A cart that runs on heating pipes must notice where they end. An inductive sensor does that, and it needs a holder; there is one at each end of the cart, so 60 a year.

The holder fixes to a 30 mm square steel tube that lies across the cart. Datum is the tube's underside, on its centre line, straight above the pipe. The sensor stands upright 130 mm ahead of that line, with its face 49 mm below the datum. It is an M18 x 1 barrel, 70 mm long and 70 g, held by two nuts 24 mm across flats. Its height must be adjustable.

A cover leaves 28 mm free ahead of the sensor's axis. Expect wet, vibration, and now and then a knock of 50 N from a stem or a boot.

A flat strip of 4 mm S235 does this without a bend. It is laser cut, 34 mm wide and 159 mm long, and welded under the tube with 27 mm of overlap. The 18.5 mm hole takes the barrel, and the sensor's own two nuts clamp the strip from both sides, so height is set on the thread.

The width gives the nuts a full seat: they measure about 28 mm over their corners. From the tube's edge to the sensor are 115 mm. A knock of 50 N makes 5.8 N m there, or 63 MPa, so the strip springs back. With the sensor on it, it swings at about 130 Hz, which keeps the reading steady.

The end reaches 17 mm past the axis, inside the 28 available, and its corners are rounded to 8 mm.

The part in FreeCAD (millimetres):

```python
"""Sensor arm.

The origin is on the sensor's axis, at the strip's underside, with z up and y toward the tube.
The brief's datum, under the tube's centre line, lies at (0, 130, 4).
CASTOR_Y and SENSOR_Y, signs aside, are how far tube and sensor lie from the cart's middle.
"""

import FreeCAD as App
import Part
from FreeCAD import Vector

TUBE = 30
CASTOR_Y = 470
SENSOR_Y = -600
SENSOR_D = 18
SENSOR_ARM_T = 4


def oblong(x0, x1, y0, y1, t, r):
    """A flat piece on z = 0, with its upright edges rounded."""
    box = Part.makeBox(x1 - x0, y1 - y0, t, Vector(x0, y0, 0))
    upright = [e for e in box.Edges if e.BoundBox.ZLength > t / 2]
    return box.makeFillet(r, upright)


arm = oblong(-17, 17, -17, TUBE / 2 - 3 - CASTOR_Y - SENSOR_Y, SENSOR_ARM_T, 8)
hole = Part.makeCylinder((SENSOR_D + 0.5) / 2, SENSOR_ARM_T + 2, Vector(0, 0, -1))

result = arm.cut(hole)
Part.show(result)
```
